A small two-jaw gripper has one motor-driven crank. A second crank must mirror its motion and carry the other finger. Design that second crank; one a year.

Datum: its own pivot.

- The driving crank turns on a parallel axis 28 mm away, square to the fingers' direction. It is 2 mm thick and has teeth of module 2, 20 degrees, on a pitch circle of 28 mm. They are thinned by 0.15 mm, and one is centred 80 degrees round from its arm, toward this part.
- Both cranks swing outward, away from each other, from 7.5 to 80 degrees, measured from the fingers' direction.
- The finger's pivot is 31 mm from the datum.
- Both pivots are fixed round pins of 4.95 mm, on which the part turns. The main one leaves 2.2 mm of height for it.
- The motor can stall at 1 N m, and all of that may reach this part.
- Slack at the fingertips should be small.

The crank lies in one plane with its partner, so gear and arm are one flat piece, laser-cut from 2 mm aluminium. That leaves 0.2 mm of end play on its pin.

Equal cranks need equal gears: 14 teeth to the full circle. The swing of 72.5 degrees is under three teeth, so I cut only six, which leaves about one spare at each end. They stand half a pitch round from the driving crank's, so that tooth meets gap with the part turned over.

A stall gives 1 / 0.014 = 71 N on one tooth. By Lewis that is 71 / (2 x 2 x 0.28), about 64 MPa, well under the alloy's yield.

The arm is 10 mm wide, which leaves 2.5 mm round the finger's pivot. Laser-cut holes are too rough for a bearing, so both are reamed to 5 mm in a jig, for 0.05 mm of play.

Most of the slack lies in the teeth. Each crank's are thinned by 0.15 mm, and the 0.3 mm of backlash becomes 0.3 x 31 / 14 = 0.66 mm at the finger. A firm grip takes it up, but an empty finger can rattle by that much.

The part in build123d (millimetres):

```python
"""Idle crank. It lies the other way up, so its teeth stand half a pitch on."""

import math
from build123d import *

METAL = 2
GEAR_MODULE, GEAR_TEETH, BACKLASH = 2, 14, 0.3
GEAR_X = GEAR_MODULE * GEAR_TEETH / 2
CRANK_L = 31
PIVOT_D = 5
ON = (Align.CENTER, Align.CENTER, Align.MIN)


def sin(degrees):
    return math.sin(math.radians(degrees))


def cos(degrees):
    return math.cos(math.radians(degrees))


def circles(points, d, mode=Mode.SUBTRACT):
    with Locations(*points):
        Circle(d / 2, mode=mode)


def strip(a, b, width, mode=Mode.ADD):
    SlotCenterPoint(((a[0] + b[0]) / 2, (a[1] + b[1]) / 2), b, width, mode=mode)


def posts(points, d, z0, z1, mode=Mode.ADD):
    with Locations(*[(x, y, z0) for x, y in points]):
        Cylinder(d / 2, z1 - z0, align=ON, mode=mode)


def bores(points, d, z0, z1):
    posts(points, d, z0, z1, Mode.SUBTRACT)


def crank_outline(first_tooth):
    """A crank along y with a sector of involute teeth, 20 degrees, module 2."""
    pitch_r, step = GEAR_X, 360 / GEAR_TEETH
    base_r, tip_r, root_r = pitch_r * cos(20), pitch_r + GEAR_MODULE, pitch_r - 1.25 * GEAR_MODULE

    def involute(r):
        pressure = math.acos(base_r / r)
        return math.degrees(math.tan(pressure) - pressure)

    def flank(r, s):
        half = math.degrees((math.pi * GEAR_MODULE - BACKLASH) / 4 / pitch_r) + involute(pitch_r) - involute(max(r, base_r))
        return r * cos(half), s * r * sin(half)

    with BuildSketch() as tooth:
        with BuildLine():
            for s in (-1, 1):
                Line(flank(root_r - 0.5, s), flank(base_r, s))
                ThreePointArc(flank(base_r, s), flank(pitch_r + 0.3, s), flank(tip_r, s))
            Line(flank(tip_r, -1), flank(tip_r, 1))
            Line(flank(root_r - 0.5, -1), flank(root_r - 0.5, 1))
        make_face()
    with BuildSketch() as crank:
        Circle(root_r)
        strip((0, 0), (0, CRANK_L), 10)
        with PolarLocations(0, 6, 170 + first_tooth * step, 6 * step):
            add(tooth.sketch)
        circles([(0, CRANK_L)], PIVOT_D)
    return crank.sketch


with BuildPart() as crank:
    extrude(crank_outline(-0.5), METAL)
    bores([(0, 0)], PIVOT_D, 0, METAL)

result = crank.part
```
